If a limit switch fails, something solid must stop a welding positioner's tilt. This part does that: it stands fixed in the side plate and reaches into a groove in the moving sector.

Taking the plate's outer face as zero, the plate is 12 mm thick and the sector's face lies 24 mm in. The groove is 10 mm deep and 32 mm wide, with round ends, on a radius of 150 mm about the tilt axis. The plate has a 30 mm bore for the part and four M8 threads on a 52 mm circle.

Worst case, the drive pushes with 2,150 N m while the load adds 1,095 in the same direction. It must be possible to fit the part from outside with the cradle already in place. 200 a year.

The two moments add to 3,245 N m, which at 150 mm radius is 21.6 kN. The pin crosses a 12 mm gap and reaches 8 mm into the groove, so the force acts about 16 mm from the plate. That is 346 N m of bending, or 131 MPa in a 30 mm pin. A 20 mm pin would see about 440 MPa and bend, even in C45.

The tip stays 2 mm off the groove's floor and has a 1 mm chamfer to find its way in. In the 32 mm groove the pin has 1 mm of play on each side, so it touches nothing until the end of travel.

The bore takes the side load. A 70 x 10 mm flange, held by four M8 screws from outside, keeps the pin from tipping in the short bore. Pin and flange are turned in one piece, and the holes drilled afterwards. The shank is 29.96 mm, an easy fit by hand.

The part in build123d (millimetres):

```python
"""Stop pin."""

import math
from build123d import *

def polar(radius, angle, centre=(0, 0)):
    return centre[0] + radius * math.cos(math.radians(angle)), centre[1] + radius * math.sin(math.radians(angle))


def circle_of(count, diameter, start=0, centre=(0, 0)):
    return [polar(diameter / 2, start + 360 * k / count, centre) for k in range(count)]


CLEARANCE = {3: 3.4, 4: 4.5, 5: 5.5, 6: 6.6, 8: 9, 10: 11, 12: 13.5}  # ISO 273, medium
PILOT_PLAY = 0.04
LEAD_IN = 0.5
PLATE_X = 236
PLATE_T = 12
PLATE_OUT = PLATE_X + PLATE_T
TRUNNION_X = 224
STOP_D = 30
STOP_REACH = 8
STOP_FLANGE_D, STOP_FLANGE_T, STOP_SCREWS = 70, 10, circle_of(4, 52, 45)
STOP_OUTSIDE = [(STOP_D - PILOT_PLAY, TRUNNION_X - STOP_REACH - PLATE_OUT, 1), (STOP_D - PILOT_PLAY, 0, 0), (STOP_FLANGE_D, 0, LEAD_IN), (STOP_FLANGE_D, STOP_FLANGE_T, LEAD_IN)]


def chamfered(points):
    """A turned outline as (radius, z), with its chamfers cut."""
    corners, out = [Vector(d / 2, z) for d, z, _ in points], []
    for k, (here, (_, _, size)) in enumerate(zip(corners, points)):
        out += [here + (corners[(k + way) % len(corners)] - here).normalized() * size for way in (-1, 1)] if size else [here]
    return [(p.X, p.Y) for p in out]


def half_section(outside, inside=None):
    inside = inside or [(0, outside[0][1], 0), (0, outside[-1][1], 0)]
    with BuildSketch(Plane.XZ) as section:
        Polygon(*chamfered(outside + inside[::-1]), align=None)
    return section.sketch


with BuildPart() as pin:
    revolve(half_section(STOP_OUTSIDE), Axis.Z)
    with Locations(*STOP_SCREWS):
        Hole(CLEARANCE[8] / 2)

result = pin.part
```
